On each side of a spray drone, one piece must tie the front and rear legs together and carry half of the liquid tank. Take the aircraft's middle as datum. Clamps on the legs offer M6 threads from above, 225.3 mm out and 85 mm fore and aft. The tank's M4 bosses lie 172 mm out and 70 mm fore and aft, and may be off by 0.7 mm, as moulded. Clamps and bosses end in the same level plane. Below it the tank's side reaches out to 158 mm, and the legs begin at 240 mm. The full tank presses down with 170 N per side at full thrust. Pesticide drips on it; 200 a year are wanted.

Since all four faces lie in one plane, a flat plate does the job. It is laser-cut from 3 mm aluminium and anodised, with no bends and no second set-up.

The plate spans 164 to 234 mm from the middle, about 6 mm clear of both the tank's side and the legs, and is 206 mm long. The load acts 53 mm inside the leg bolts: 170 × 53 = 9 N m. Spread over 206 mm of 3 mm plate that is about 29 MPa, with more close to the bolts.

The holes for the clamps are 6.6 mm, a normal fit for M6. Those for the tank's M4 screws are 5.5 mm, which gives 0.75 mm of play all round and so takes up the moulding's error. The corners are rounded to 6 mm.

The part in CadQuery (millimetres):

```python
"""Tank plate. Joins two legs and carries one wing of the spray tank."""

import math
import cadquery as cq

CLEAR = {3: 3.4, 4: 4.5, 5: 5.5, 6: 6.6}
SKID_X = 324
SKID_Z = 24
LEG_Y = 85
LEG_LEAN = 19
COLLAR_H = 16
COLLAR_PAD = 25
WING_Z = 230
TANK_PLATE_X, TANK_PLATE_L, TANK_PLATE_T = (164, 234), 206, 3
WING_SCREW = (172, 70)
SIDES = (1, -1)


def tan(angle):
    return math.tan(math.radians(angle))


def leg_x(z):
    """Where a leg's axis lies at the height z."""
    return SKID_X - (z - SKID_Z) * tan(LEG_LEAN)


WING_BOLT_X = leg_x(WING_Z + COLLAR_H / 2) - COLLAR_PAD

plate = (
    cq.Workplane("XY")
    .center(sum(TANK_PLATE_X) / 2, 0)
    .rect(TANK_PLATE_X[1] - TANK_PLATE_X[0], TANK_PLATE_L)
    .extrude(TANK_PLATE_T)
    .edges("|Z")
    .fillet(6)
)
bolt_holes = (
    cq.Workplane("XY")
    .pushPoints([(WING_BOLT_X, s * LEG_Y) for s in SIDES])
    .circle(CLEAR[6] / 2)
    .extrude(TANK_PLATE_T)
)
screw_holes = (
    cq.Workplane("XY")
    .pushPoints([(WING_SCREW[0], s * WING_SCREW[1]) for s in SIDES])
    .circle(CLEAR[5] / 2)
    .extrude(TANK_PLATE_T)
)

result = plate.cut(bolt_holes).cut(screw_holes)
```
